On a drone's nose, a two-part nylon clamp is held down by a single M5 screw. Nylon creeps, so the screw would work loose if it squeezed the clamp alone. This part goes into the clamp's hole and takes the squeeze.

- Clamp: 14 mm thick from face to face, with an 8.2 mm hole.
- Above: a steel washer, 15 mm across.
- Below: a nylon table with a flush threaded insert, 6 mm outside.
- Screw tension: about 500 N.
- Wet; removed often; 60 a year.

The sleeve is as long as the clamp is thick, 14 mm. The washer therefore comes down on metal as it meets the nylon, and later creep of the clamp takes no tension from the screw.

Tube of 8 × 1.2 mm drops into the hole with 0.2 mm to spare and can be bonded there, so it isn't lost when the screw comes out. Its 5.6 mm bore clears the screw. It also reaches 0.2 mm over the insert's rim, so the screw draws the insert up against it. Most of the lower end still rests on the nylon table, at up to 500/22 = 23 MPa. That limits how hard the screw may be tightened.

Aluminium carries that easily and doesn't rust. A saw cut from stock tube is all the making it needs, with anodising after.

CAD program (OpenSCAD, mm):

```openscad
// Nozzle sleeve.

$fn = 96;

HALF_T = 7;
MOUNT_SLEEVE_D = 8;  // the screw tightens on metal
MOUNT_SLEEVE_WALL = 1.2;
eps = 0.01;

module tube(diameter, wall, length) {
    difference() {
        cylinder(d = diameter, h = length);
        translate([0, 0, -eps])
            cylinder(d = diameter - 2 * wall, h = length + 2 * eps);
    }
}

tube(MOUNT_SLEEVE_D, MOUNT_SLEEVE_WALL, 2 * HALF_T);
```
